The front arm of a pool cleaner is hard plastic and meets tile, plaster and vinyl with up to 50 N; a guard is needed round its nose, forward of x = -125, 30,000 a year. In the arm's frame, with z = 0 at its lower edge, the outer edge is a Bézier curve with poles (0, -144), (-60, -145), (-175, -82), (-244, -64) and their mirror images, so its nose lies at x = -197.4; the band's inner edge is another, with poles (0, -77.5), (-68, -68), (-82, -68), (-170, -19) and their mirror images. The lower edge is rounded, from a flat underside 3 mm in to upright at z = 2.7; above that the skin curves inward, reaching about 15 mm high at 19% of the band's width, which is 70 mm at the nose; five 4 mm holes, parallel to z, lie 11% in, at 28, 39, 50, 61 and 72% of the way round. It stays in chlorinated water and must not come off when dragged along a wall.

The guard must be softer than a liner and tougher than a plaster wall is rough, so I mould it in TPU, of a polyether grade, since polyester grades break down in water. A strip follows the arm's skin with 0.1 mm of room; it is 2.6 mm thick where the edge stands upright, 2.3 mm over the curve above and about 2.1 mm round the lower corner, and covers the lowest 15 mm or so, where a wall touches first.

It holds without glue. A lip reaches 1.9 mm in under the arm's lower edge, and five pegs, 4.06 mm across, press into the 4 mm holes. The lip's tip lies under the edge's rounding where this slopes by only 13°, so the lip stops the strip from riding up, and the pegs stop it from creeping sideways along a wall. Pegs and holes are parallel to z, so the strip goes on with one push from above while the soft lip stretches over the edge.

The lip hangs 1.4 mm below the arm, so the hard edge does not touch first from below. The same softness lets the lip strip off the mould's core without a slide.

CAD program (CadQuery, mm):

```python
"""Bumper."""

import math
import cadquery as cq

ARM_OUTER = [(0, 144), (-60, 145), (-175, 82), (-244, 64)]  # poles of one half of each outline
ARM_INNER = [(0, 77.5), (-68, 68), (-82, 68), (-170, 19)]
ARM_H = 41
ARM_EDGE = 3
ARM_CREST = [(0, ARM_EDGE), (0.09, 13), (0.62, 36), (1, ARM_H)]  # poles of the section: share of the band's width, height
ARM_STATIONS = 25
BUMPER_T, BUMPER_GAP, BUMPER_TOP, BUMPER_END = 2.6, 0.1, 0.19, -125
BUMPER_LIP, BUMPER_DROP = 1.9, 1.4  # how far it reaches in under the arm's edge and hangs below it
PEG_D, PEG_BAND, PEGS_AT = 4, 0.11, [0.28, 0.39, 0.5, 0.61, 0.72]


def closed(edges):
    """A wire through these edges, with straight lines across the gaps."""
    out = []
    for a, b in zip(edges, edges[1:] + edges[:1]):
        out.append(a)
        if (a.endPoint() - b.startPoint()).Length > 1e-5:
            out.append(cq.Edge.makeLine(a.endPoint(), b.startPoint()))
    return cq.Wire.assembleEdges(out)


horseshoes = [
    cq.Edge.makeBezier([cq.Vector(x, -y, 0) for x, y in poles] + [cq.Vector(x, y, 0) for x, y in poles[::-1]])
    for poles in (ARM_OUTER, ARM_INNER)
]


def station(t):
    """At share t of the way round the arm: its outer edge, the way across the band, and the band's width."""
    outer, inner = (curve.positionAt(t) for curve in horseshoes)
    return outer, (inner - outer).normalized(), (inner - outer).Length


def crest(width, share, off=0):
    """(across, height) of the arm's skin at that share of the band, moved outward by off."""
    curve = lambda k: [sum(math.comb(3, i) * k**i * (1 - k) ** (3 - i) * p[j] for i, p in enumerate(ARM_CREST)) * (width, 1)[j] for j in (0, 1)]
    low, high = 0, 1
    for _ in range(40):
        low, high = ((low + high) / 2, high) if curve((low + high) / 2)[0] < share * width else (low, (low + high) / 2)
    (s, h), (s1, h1) = curve(low), curve(low + 1e-6)
    step = math.hypot(s1 - s, h1 - h)
    return s - off * (h1 - h) / step, h + off * (s1 - s) / step


def on_arm(t, share, off=0):
    outer, way, width = station(t)
    s, h = crest(width, share, off)
    return outer + way * s + cq.Vector(0, 0, h)


def crest_run(width, start, end, off):
    return [crest(width, start + (end - start) * (k / 6) ** 1.3, off) for k in range(7)]


def run_edge(points):
    if len(points) > 3:
        return cq.Edge.makeSpline(points, parameters=list(range(len(points))))
    if len(points) == 3:
        return cq.Edge.makeBezier(points)
    return cq.Edge.makeLine(*points)


def sweep_round(section, start=0.0, end=1.0, count=ARM_STATIONS):
    """Lofts a section round the arm. Each run of the section is two ends of a line, three poles of a rounding or seven points of a curve; straight lines join them."""
    wires = []
    for k in range(count):
        t = start + (end - start) * k / (count - 1)
        outer, way, width = station(t)
        runs = [[outer + way * s + cq.Vector(0, 0, h) for s, h in run] for run in section(t, width)]
        wires.append(closed([run_edge(r) for r in runs]))
    return cq.Solid.makeLoft(wires)


def bumper_section(t, width):
    g, out = BUMPER_GAP, BUMPER_GAP + BUMPER_T
    inner, outer = crest_run(width, 0.012, BUMPER_TOP, g), crest_run(width, 0.012, BUMPER_TOP - 0.022, out - 0.3)[::-1]
    return [[(BUMPER_LIP, -g), (-g - 0.1, 0.1), (-g, ARM_EDGE - 0.3)], [(-g, ARM_EDGE - 0.3), (-g, ARM_EDGE + 0.25), inner[0]], inner, [inner[-1], crest(width, BUMPER_TOP + 0.003, out - 0.3), outer[0]], outer,
            [outer[-1], (-out, ARM_EDGE + 0.9), (-out, ARM_EDGE - 0.8)], [(-out, ARM_EDGE - 0.8), (-out + 0.3, -BUMPER_DROP), (BUMPER_LIP, -BUMPER_DROP)]]


bumper = cq.Workplane(obj=sweep_round(bumper_section, 0.22, 0.78, 17)).cut(
    cq.Workplane("YZ", origin=(BUMPER_END, 0, 0)).rect(500, 500).extrude(300)
)
for t in PEGS_AT:
    top = on_arm(t, PEG_BAND)
    skin = cq.Plane(origin=on_arm(t, PEG_BAND, BUMPER_T / 2), normal=on_arm(t, PEG_BAND, 1) - top)
    peg = (
        cq.Workplane("XY", origin=(top.x, top.y, ARM_EDGE + 1))
        .circle((PEG_D + 0.06) / 2)
        .extrude(ARM_H - ARM_EDGE - 1)
        .cut(cq.Workplane(skin).rect(200, 200).extrude(100))
    )
    bumper = bumper.union(peg)

result = bumper
```
